When a theodolite is put away, its eyepiece has to be covered against dust and knocks. Distances are from the shoulder at the telescope's end, which is 29 mm across. From there a nose with a 26 x 0.5 mm thread stands out 5 mm. Beyond it come a ring 23.6 mm across, to 6.2 mm, and the eyepiece itself, 21 mm across, to 11.6 mm. Users screw the eyepiece out by up to 2 mm more to suit their sight, and shouldn't have to reset it before covering it. The cover goes on and off by hand, often, outdoors. 40 a year.

A deep screwed cup does this. The eyepiece can reach 13.6 mm from the shoulder, so the cup's floor is at 14 mm and its outside at 16 mm.

The thread runs 6 mm in from the mouth, 1 mm more than the nose, so the rim always closes on the shoulder. Past the thread the bore stays at 25.5 mm, which clears the 23.6 mm ring and the eyepiece.

I turn it from C360 brass bar and lacquer it. The outside is 28 mm across, which leaves 1 mm of wall over the thread and keeps the cup just inside the shoulder's edge. Near the closed end is a band 28.6 mm across and 1.8 mm wide. The cover comes off by ten turns, not by a pull, and on a smooth band wet or cold fingers can slip. So the band has a straight knurl of 0.8 mm pitch over its whole width. Its 112 grooves are 0.25 mm deep, which keeps them just above the 28 mm outside. It is rolled before the cup is bored, while the brass behind it is solid, and measures 28.6 mm over the finished crests.

The end face rises to the middle in three shallow steps of 0.3 mm. At its thinnest, near the edge, it is 1.1 mm thick.

The part in CadQuery (millimetres):

```python
"""Eye cap. z = 0 is the rim, which closes on the shoulder; the closed end lies at z = -16."""

import cadquery as cq

NOSE_D, NOSE_L, EYE_CAP_L = 26, 5, 16
KNURL_N, KNURL_DEEP = 112, 0.25  # 0.8 mm pitch round the band

d, pitch, start = NOSE_D, 0.5, -NOSE_L - 1
end, core = -EYE_CAP_L, (d - pitch) / 2

# Straight knurl, rolled before boring: 90 degree grooves over the band's whole width
band_r, over = 14.3, 0.1  # each groove's cutter is widest this far outside the band
knurl = (
    cq.Workplane("XY", origin=(0, 0, end + 1.7))
    .polarArray(band_r + over, 180 / KNURL_N, 360, KNURL_N)
    .polygon(4, 2 * (KNURL_DEEP + over))
    .extrude(1.8)
)

result = (
    cq.Workplane("XZ")
    .moveTo(0, end)
    .lineTo(2.2, end)
    .lineTo(2.2, end + 0.3)
    .lineTo(4.8, end + 0.3)
    .lineTo(4.8, end + 0.6)
    .lineTo(11.2, end + 0.6)
    .lineTo(11.2, end + 0.9)
    .lineTo(13.5, end + 0.9)
    .tangentArcPoint((14.3, end + 1.7), relative=False)
    .lineTo(14.3, end + 3.5)
    .lineTo(14, end + 4.2)
    .lineTo(14, 0)
    .lineTo(d / 2, 0)
    .lineTo(d / 2, start)
    .lineTo(core, start)
    .lineTo(core, end + 2)
    .lineTo(0, end + 2)
    .close()
    .revolve(360, (0, 0), (0, 1))
    .cut(knurl)
)
```
